The work surface of a lap desk must measure at least 500 x 300 mm and at most 610 x 390 mm, and carry 100 N on a 508 x 306 mm frame of 12 mm rails centred beneath it. Coordinates run from its centre, y to the rear. Below, two 1.5 mm hinge leaves take 3 x 8 screws at y = -163.5, x = ±165 ±9 and ±27. A 9 mm prop block takes 3 x 16 screws at (0, -66.5) and (0, -44.5). Magnets, 6 x 5 mm, sit at (±100, 147), sunk 0.3 mm. A tray drops through at (-83, 113.5): its body is 21 mm wide with round ends centred 280 mm apart, plus a half-round of radius 21.5 centred 7 mm forward, and its rim stands 3 mm beyond the body. Two 4.5 mm slit pegs plug in at (-140.5, -146) and (-37.5, -146). A mug with a 65 mm base stands at (191, 93). Spills occur; 30,000 a year.

A solid board this wide would swell and cup, so the top is three-ply bamboo with crossed plies. It is routed on both faces and varnished against spills.

I choose 550 x 345 mm, which overhangs the frame by 19.5 mm at the front, enough for the hinge leaves. The corners are rounded to 15 mm and the edges to 1.5 mm.

The 10 mm thickness suits everything fixed from below. Block screws enter 7 mm and leave 3 mm above their tips. Magnet seats 5.3 mm deep leave 4.7 mm. At 700 kg/m³ the uncut board weighs 1.3 kg.

The tray's opening is 0.5 mm larger than its body all round, and the rim still covers 2.5 mm of wood. The peg holes are 4.4 mm, so the slit pegs spring 0.1 mm tight.

The mug place is a recess 73 mm across and 1 mm deep, enough to feel without weakening the board.

The part in FreeCAD (millimetres):

```python
"""Top. Three-ply bamboo board; its underside is z = 0."""

import FreeCAD as App
import Part
from FreeCAD import Vector

top_l, top_w, top_t, top_r, top_ease = 550, 345, 10, 15, 1.5
cup_at, cup_d, cup_depth = (191, 93), 73, 1
peg_at, peg_pitch, peg_hole = (-89, -146), 103, 4.4
insert_at, insert_span = (-83, 113.5), 280      # span: between the centres of its round ends
trough_w = 17
wall = 2
pocket_r = 19.5
pocket_y = -7
insert_play = 0.5
frame_w = 306
rail_t = 12
front_y, rear_y = -frame_w / 2, frame_w / 2
hinge_x = 165
knuckle_r = 2.5
leaf_hole_y, leaf_pitch = 8, 18
leaf_hole_xs = [i * leaf_pitch for i in (-1.5, -0.5, 0.5, 1.5)]
hinge_y = front_y - knuckle_r
block_pitch = 22
prop_arm = 100
prop_y = hinge_y + prop_arm
magnet_t = 5
magnet_hole = 6.1
magnet_sink = 0.3                               # wood meets wood, and no magnet touches its mate
magnet_seat = magnet_t + magnet_sink
catch_xs = (-100, 100)                          # two pairs hold the top to the rear rail
pilot_d = 2.1
top_pilot = 7.5
peg_holes = [(peg_at[0] + s * peg_pitch / 2, peg_at[1]) for s in (-1, 1)]
hinge_screw_xs = [s * hinge_x + x for s in (-1, 1) for x in leaf_hole_xs]
block_screws = [(0, prop_y + s * block_pitch / 2) for s in (-1, 1)]
top_pilots = [(x, hinge_y - leaf_hole_y) for x in hinge_screw_xs] + block_screws
catches = [(x, rear_y - rail_t / 2) for x in catch_xs]


def top_cutout(grow):
    """The trough with its half-round pocket, grown on all sides."""
    x = insert_span / 2
    h = trough_w / 2 + grow
    r = pocket_r + grow
    trough = Part.Wire([
        Part.LineSegment(Vector(-x, -h, 0), Vector(x, -h, 0)).toShape(),
        Part.Arc(Vector(x, -h, 0), Vector(x + h, 0, 0), Vector(x, h, 0)).toShape(),
        Part.LineSegment(Vector(x, h, 0), Vector(-x, h, 0)).toShape(),
        Part.Arc(Vector(-x, h, 0), Vector(-x - h, 0, 0), Vector(-x, -h, 0)).toShape(),
    ])
    left, right = Vector(-r, pocket_y, 0), Vector(r, pocket_y, 0)
    pocket = Part.Wire([
        Part.Arc(left, Vector(0, pocket_y - r, 0), right).toShape(),
        Part.LineSegment(right, left).toShape(),
    ])
    trough, pocket = [Part.Face(w).extrude(Vector(0, 0, top_t)) for w in (trough, pocket)]
    return trough.fuse(pocket).translated(Vector(*insert_at, 0))


def holes(points, d, depth):
    """Round holes from the underside up."""
    return [Part.makeCylinder(d / 2, depth, Vector(x, y, 0)) for x, y in points]


top = Part.makeBox(top_l, top_w, top_t, Vector(-top_l / 2, -top_w / 2, 0))
top = top.makeFillet(top_r, [e for e in top.Edges if e.BoundBox.ZLength > top_t / 2])
top = top.makeFillet(top_ease, [e for e in top.Edges if e.BoundBox.ZLength < top_t / 2])
top = top.cut(top_cutout(wall + insert_play))

cup = Part.makeCylinder(cup_d / 2, cup_depth, Vector(*cup_at, top_t - cup_depth))
pegs = holes(peg_holes, peg_hole, top_t)
top = top.cut([cup] + pegs)

# pilots and magnet seats
pilots = holes(top_pilots, pilot_d, top_pilot)
seats = holes(catches, magnet_hole, magnet_seat)
top = top.cut(pilots + seats)

result = top.removeSplitter()
Part.show(result)
```
